The breaker of a home battery module looks out through the rear wall. The opening round it is large enough for a screwdriver to reach the cable clamps, and has to be closed in use.

Sizes count from the breaker's middle, seen from behind.
- Opening in the wall: 31 wide, 96 high.
- Breaker nose: 27 wide, 45 high, standing 2.5 mm out of the wall. It must stay accessible.
- Clamp screws: 33.5 above and below the middle. They are live and must be covered.
- Threads in the wall: M4, 56 above and below the middle.
- A rocker switch begins 21.5 to the right. The flat wall ends 24 to the left, where the corner starts.
- No 12 mm test finger may enter.
- The part comes off with a hand tool, and hands touch its edges.
- Dry indoor rooms. Yearly need: 4,500.

This is a lid with a window, and everything it touches lies in one plane, so a flat plate is enough. I cut it by laser from 1.2 mm DC01 steel, tumble it to take the sharpness off the edges, and powder-coat it.

The window is 28 × 46 mm, 0.5 mm larger than the breaker's nose on each side. No finger passes that gap. The window ends 23 mm from the middle, so the clamp screws at 33.5 lie behind solid sheet.

The plate is 40 mm wide. It laps the wall by 4.5 mm on both sides of the opening and still stays 1.5 mm clear of the rocker switch. Its length of 125 mm leaves 6.5 mm beyond the middle of each screw hole, enough to lie under the whole of an 8 mm screw head.

Two 4.5 mm holes take M4 screws. With these out, the plate lifts off over the nose and both clamps can be reached.

CAD program (build123d, mm):

```python
"""DC breaker cover."""

from build123d import *

SKIN = 1.2
CLEAR = {3: 3.4, 4: 4.5, 5: 5.5, 6: 6.6, 8: 9}
BREAKER_NOSE = 45
DC_BREAKER_W = 27
HATCH_SCREWS = 112
HATCH_RIM = 6.5
HATCH_FIXINGS = [(0, -HATCH_SCREWS / 2), (0, HATCH_SCREWS / 2)]


def rounds(d, places):
    with BuildSketch() as sketch:
        with Locations(*places):
            Circle(d / 2)
    return sketch.sketch


def windows(size, places, r=0.4):
    with BuildSketch() as sketch:
        with Locations(*places):
            RectangleRounded(*size, r)
    return sketch.sketch


def blank(size, t, r, *holes):
    """A flat piece with round corners."""
    with BuildPart() as part:
        with BuildSketch():
            RectangleRounded(*size, r)
            for sketch in holes:
                add(sketch, mode=Mode.SUBTRACT)
        extrude(amount=t)
    return part.part


width = DC_BREAKER_W

size = width + 2 * HATCH_RIM, HATCH_SCREWS + 2 * HATCH_RIM

result = blank(size, SKIN, 4, windows((width + 1, BREAKER_NOSE + 1), [(0, 0)]), rounds(CLEAR[4], HATCH_FIXINGS))
```
